- Joins a seat belt buckle's steel frame to the strap that anchors it to the seat, for good.
- Frame floor: hardened steel, 2 mm thick. Strap: hardened steel, 3 mm thick, lying on top of it. Both have a 9.7 mm hole, 12 mm from the plate's end.
- Pull: 7.5 kN along the strap, so the two plates try to slide over each other and to tilt.
- Below the floor there are 3.1 mm to the plastic cover. A ring on that cover, 14.9 mm inside, centres itself on whatever stands there.
- Open to damp and dust.
- The plates are already hardened and coated when they are joined. 50,000 joints a year.

The joint never comes apart, and a screw could work loose, so it is a solid rivet. A 9.5 mm shank slips into the 9.7 mm holes and carries 7,500 / 70.9 = 106 MPa in shear. It bears on the 2 mm floor with 395 MPa, the higher figure, so I wouldn't go thinner.

The plates pull 2.5 mm out of line, which tilts the rivet. Heads of 14.5 mm overlap the holes by 2.4 mm all round to resist that. The lower head is 2.5 mm high, 0.6 mm clear of the cover, and fits the centring ring with 0.2 mm all round.

Boron steel 23MnB4, left soft, is cold headed in one blow and zinc plated. Its tail starts 5.8 mm long beyond the strap, which is the volume of the second head, and is upset once the plates are on.

The model, in FreeCAD:

```python
"""Rivet. Its tail is upset over the strap into a second head."""

import FreeCAD as App
import Part
from FreeCAD import Vector

CH_T = 2
RIVET_D = 9.5
RIVET_HEAD_D = 14.5
RIVET_HEAD = 2.5
STRAP_T = 3

upset = True

r, head, grip = RIVET_D / 2, RIVET_HEAD_D / 2, CH_T + STRAP_T
tail = Part.makeCylinder(head, RIVET_HEAD, Vector(0, 0, grip))
if not upset:
    tail = Part.makeCylinder(r, RIVET_HEAD * (head / r) ** 2, Vector(0, 0, grip))

rivet = Part.makeCylinder(head, RIVET_HEAD, Vector(0, 0, -RIVET_HEAD))
bottom = [e for e in rivet.Edges if e.BoundBox.ZMax < -RIVET_HEAD / 2]
rivet = rivet.makeFillet(0.5, bottom)
shank = Part.makeCylinder(r, grip)
rivet = rivet.multiFuse([shank, tail]).removeSplitter()

result = rivet
Part.show(result)
```
